Two hand slide valves stand side by side on the outside of a lifter's end wall. This part holds their lower ends and leads each valve's air through the wall to its own hose.

Datum: the wall's outer face and the midpoint between the valves.
- Valves: parallel to the wall, 15 mm out from it, 26 mm apart. Each is held by a hollow G1/8 bolt (9.73 mm) that passes through this part, with a 17 mm sealing ring above and below. The bolt's side outlet is 11 mm from its head, in the middle of a waist 7.6 mm across and 8 mm long, so air passes whichever way the outlet faces. The rings are 1 mm thick.
- Wall: 3.04 mm steel, with openings of 13.6 mm opposite each valve. Between them are two 4.4 mm screw holes, 5.5 mm above and below the openings' middle and 2 mm off the midpoint, toward the front valve.
- Hose fittings: G1/8, 7 mm of thread, screwed in from inside the wall. They must seal without relying on the wall.
- The two air paths stay separate, down to -85 kPa.
- A hand works the valves right beside it, in the rain.
- 300 a year.

Two separate air paths with threads and flat seats are quickest to mill from solid. I use 6061-T6, which needs no coating against rain.

The block is 20 mm high, which puts its middle level with the bolts' outlets. It is 28 x 48 mm in plan, so every sealing ring lies wholly on a flat. The bolts pass through 10 mm holes, with a little air space round them.

From the wall side, a G1/8 port runs 16 mm deep into each bolt hole. Each port begins in a boss, 13 mm across and 3.3 mm high. The boss reaches through the wall and stands 0.26 mm proud inside, so the fitting tightens on the block and not on the sheet.

Two M4 threads between the ports hold the block from inside. They are blind, so they open neither air path. The two outer corners have 3 mm chamfers, because a hand passes there.

The model, in CadQuery:

```python
"""Pad block.

The origin is the block's middle, 14 mm out from the wall's outer face and midway between the valves.
x points away from the wall, y from the front valve to the rear one, z up.
WALL_X (the wall's inner face), VALVE_X, VALVE_Y and the first number of BLOCK_SCREW are places on the whole lifter.
"""

import cadquery as cq

SIDES = (1, -1)
T_SHEET = 3.04
G18 = (9.728, 0.907)
WALL_X = 405
VALVE_X = 423
VALVE_Y = (43, 69)
VALVE_MID = sum(VALVE_Y) / 2
BLOCK = (28, 48, 20)
BLOCK_CHAMFER = 3
BLOCK_X = WALL_X + T_SHEET + BLOCK[0] / 2
BOSS_D, BOSS_H, BLOCK_SCREW = 13, 3.3, (54, 5.5)  # bosses reach through the wall, so that the fittings seal on the block
FITTING_X = WALL_X + T_SHEET - BOSS_H


def tapped(point, d, drill, depth, thread_depth):
    """A blind tapped hole toward +x, with its drill point, to subtract."""
    return (
        cq.Workplane("XY", origin=point)
        .polyline([
            (0, 0),
            (0, d / 2),
            (thread_depth, d / 2),
            (thread_depth, drill / 2),
            (depth, drill / 2),
            (depth + 0.3 * drill, 0),
        ])
        .close()
        .revolve(360, (0, 0), (1, 0))
    )


PORT_DRILL = 8.8
PORT_TAP = 8.4
BANJO_SPOTS = [(VALVE_X - BLOCK_X, y - VALVE_MID) for y in VALVE_Y]
BANJO_HOLE = 10
BLOCK_PORT, BLOCK_TAP = (16, PORT_TAP), (9.5, 8)  # depth of drill and thread
BLOCK_PORTS = [(FITTING_X - BLOCK_X, y, 0) for _, y in BANJO_SPOTS]
BLOCK_TAPS = [(-BLOCK[0] / 2, BLOCK_SCREW[0] - VALVE_MID, s * BLOCK_SCREW[1]) for s in SIDES]

w, d, h = BLOCK
bosses = (
    cq.Workplane("YZ", origin=(-w / 2, 0, 0))
    .pushPoints([port[1:] for port in BLOCK_PORTS])
    .circle(BOSS_D / 2)
    .extrude(-BOSS_H)
)
part = (
    cq.Workplane("XY")
    .box(w, d, h)
    .faces(">X")
    .edges("|Z")
    .chamfer(BLOCK_CHAMFER)
    .faces(">Z")
    .workplane(origin=(0, 0, 0))
    .pushPoints(BANJO_SPOTS)
    .hole(BANJO_HOLE)
    .union(bosses)
)
for port in BLOCK_PORTS:
    part = part.cut(tapped(port, G18[0], PORT_DRILL, *BLOCK_PORT))
for mouth in BLOCK_TAPS:
    part = part.cut(tapped(mouth, 4, 3.3, *BLOCK_TAP))

result = part
```
